A toy robot is switched on by a button in its chest, which works a small switch on the board behind it. Design that button. Heights are measured from the board's front face, on the switch's axis.

- The switch's stem is 3.5 mm across with its top at 4.3 mm. It clicks after 0.25 mm, at 1.6 N.
- The switch's body is 6 mm square and ends at 3.5 mm.
- The chest has a round-ended window of 9.3 by 5.7 mm, which narrows outward by 1 degree a side. A flat land about 1 mm wide surrounds its inner end, at 6.0 mm.
- The chest's outer face is at 10.5 mm.
- The button must not fall out, nor rest on the stem.
- Children push far harder than 1.6 N, and the stem should not take all of that.
- White; 100,000 a year.

The button has to click the switch gently and then stop on something solid. It is moulded in white ABS, coloured through, so wear doesn't show.

The body is 8.8 by 5.2 mm at its back and follows the window's 1 degree, which leaves 0.25 mm all round. A flange of 10.8 by 7.2 mm, 1.1 mm thick, laps behind the land and keeps the button in. Its front stands at 11.6 mm, 1.1 mm proud of the chest, with a 0.9 mm radius for the finger.

It is hollow, with 1.0 mm sides and a 1.3 mm front. A 1.2 mm rib crosses the hollow and does the pressing. The floor of its notch is at 5.05 mm and carries a 0.5 mm pad of soft rubber, whose face is 0.25 mm clear of the stem. The rib's ends are at 4.2 mm. Free way and click take 0.25 mm each and would leave them 0.2 mm off the switch's body. The pad's own give at the click takes less than 0.1 mm of that; the rest is kept so that scatter in the mouldings can't spoil the click. A hard push must first close this gap before the body shares the load, and without the pad it can't. Bare rib and stem would meet on 1.2 x 3.5 = 4.2 mm². At 170 N that is 40 MPa, where ABS begins to yield, and the two together would have given only about 0.13 mm. So the stem would take all of a child's push, which the brief forbids.

The pad is of 50 Shore A, 4.0 x 1.2 mm, and is glued to the notch's floor. It gives less than 0.1 mm at the click's 1.6 N, and the whole 0.2 mm at roughly 10 to 20 N; then the ends land on the body, which takes nearly all of the rest. Click and landing need a test.

The part in CadQuery (millimetres):

```python
"""Power button. Its front faces +z. The board's front face is at z = 13.2 and the switch's axis at x = 0, y = 44.9; z = 0 is the parting plane of the chest's halves."""

import math
import cadquery as cq

RIB_DRAFT = 1.0
POWER_Z, POWER_W, POWER_H, POWER_TOP = 44.9, 8.8, 5.2, 24.8
BUTTON_SEAT = 19.2
BUTTON_FLANGE_T = 1.1
MAIN_FACE = 13.2
SWITCH_PLAY, SWITCH_TRAVEL, SWITCH_SPARE = 0.25, 0.25, 0.2  # a button's free way, its switch's click, and what is left before its stop
PAD_T = 0.5  # soft rubber, glued to the notch's floor; not drawn
TACT_SWITCH_H = 4.3  # height of the button's top over the board
TACT_SWITCH_HB = 3.5  # height of the body over the board
TACT_SWITCH_BUTTON = 3.5  # button diameter


def tan(degrees):
    return math.tan(math.radians(degrees))


def power_outline(z, grow=0.0):
    return cq.Workplane("XY", origin=(0, POWER_Z, z)).slot2D(POWER_W + 2 * grow, POWER_H + 2 * grow)


BUTTON_BACK = BUTTON_SEAT - BUTTON_FLANGE_T
PLUNGER_END = MAIN_FACE + TACT_SWITCH_H + SWITCH_PLAY + PAD_T


def plunger(z, top):
    """A rib behind a button. The pad in its notch presses the switch's stem, and gives under a hard push until the rib's ends land on the switch's body"""
    end = MAIN_FACE + TACT_SWITCH_HB + SWITCH_PLAY + SWITCH_TRAVEL + SWITCH_SPARE
    grow = (top - end) * tan(0.5)
    rib = (
        cq.Workplane("XY", origin=(0, z, end))
        .rect(7.2, 1.2)
        .workplane(offset=top - end)
        .rect(7.2 + 2 * grow, 1.2 + 2 * grow)
        .loft(ruled=True)
    )
    notch = (
        cq.Workplane("XY", origin=(0, z, MAIN_FACE))
        .rect(TACT_SWITCH_BUTTON + 0.6, 2)
        .extrude(PLUNGER_END - MAIN_FACE)
    )
    return rib.cut(notch)


button = (
    power_outline(BUTTON_BACK)
    .extrude(POWER_TOP - BUTTON_BACK, taper=RIB_DRAFT)
    .faces(">Z")
    .edges()
    .fillet(0.9)
    .union(power_outline(BUTTON_BACK, 1).extrude(BUTTON_FLANGE_T))  # flange behind the chest
    .cut(power_outline(BUTTON_BACK, -1).extrude(POWER_TOP - 1.3 - BUTTON_BACK, taper=RIB_DRAFT))
    .union(plunger(POWER_Z, POWER_TOP - 1))
)

result = button
```
